The cooler's hot end needs an outer wall that keeps hands and spray away and lets the exhaust out. Take heights from its lower edge, which stands on the base.

- Base: 63 mm outside, with a 59.2 mm register rising to 9. Water on top of the register must drain outward. One M4 button screw, head 7.6 mm, enters at 4.5 on the side away from the air port.
- Top cap: 63 mm outside, shoulder at 138.4, with a 59.6 mm plug reaching 9 mm down. It stays in for good.
- Water seal: a soft lip, 59.8 mm across when free, rests at 34.5 on a smooth 59 mm bore. The shroud is lowered over it.

All the air, 22.7 g/s at about 64 °C, leaves between the register and the lip, with little back pressure. Stay inside a 75 mm circle. It lifts off for adjustment. 1,500 a year.

A 59 mm bore and a 63 mm outside make this a length of 6061 tube with 2 mm wall. Only the ends are turned: each is bored to 59.5 mm for 10 mm, which gives 0.3 mm play on the base and 0.1 mm interference on the cap's plug. The lip runs on the bore between them.

Twelve vents of 9.5 mm, drilled in an indexing jig, give 851 mm². At 64 °C the air takes about 21.7 L/s, so it leaves at 21,700/851 = 25 m/s. Half as many holes would need four times the pressure.

The vents are centred at 14 mm. Their lower edge is then 0.25 mm above the register, so water runs out, and their top is nearly 16 mm below the lip. The screw's 4.5 mm hole keeps 2.5 mm of metal under the nearest vent.

A 0.3 mm chamfer opens the mouth to 60.1 mm, so its edge clears the 59.8 mm lip. Tumbling follows deburring.

The model, in CadQuery:

```python
"""Shroud."""

import cadquery as cq

OD, HEIGHT, BASE_H, CAP_H = 63, 184, 31.5, 12.5
GASKET_T = 1.6
SHROUD_L = HEIGHT - GASKET_T - BASE_H - CAP_H
VENTS, VENT_D, VENT_Z = 12, 9.5, 14  # over the shroud's lower edge
SEAM = 0.15
EDGE = 0.3
REGISTER_D, REGISTER_H = 59.5, 9  # its top drains through the vents
SCREW_CLEAR = 4.5
TUBE_WALL, SOCKET_L = 2, 10


def side_drill(d, z, angle=0):
    """A drill through the tube's wall; angle 0 is the port's side."""
    return (
        cq.Workplane("XZ", origin=(0, 0, z))
        .workplane(offset=OD / 2 - 2 * TUBE_WALL)
        .circle(d / 2)
        .extrude(3 * TUBE_WALL)
        .rotate((0, 0, 0), (0, 0, 1), angle)
    )


shroud = (
    cq.Workplane("XY")
    .circle(OD / 2)
    .circle(OD / 2 - TUBE_WALL)
    .extrude(SHROUD_L)
    .faces("<Z").workplane().hole(REGISTER_D, SOCKET_L)
    .faces(">Z").workplane().hole(REGISTER_D, SOCKET_L)
)
shroud = shroud.faces("<Z or >Z").edges(cq.selectors.RadiusNthSelector(-1)).chamfer(SEAM)
shroud = shroud.faces("<Z or >Z").edges(cq.selectors.RadiusNthSelector(0)).chamfer(EDGE)

for i in range(VENTS):
    shroud = shroud.cut(side_drill(VENT_D, VENT_Z, i * 360 / VENTS))
shroud = shroud.cut(side_drill(SCREW_CLEAR, REGISTER_H / 2, 180))

result = shroud
```
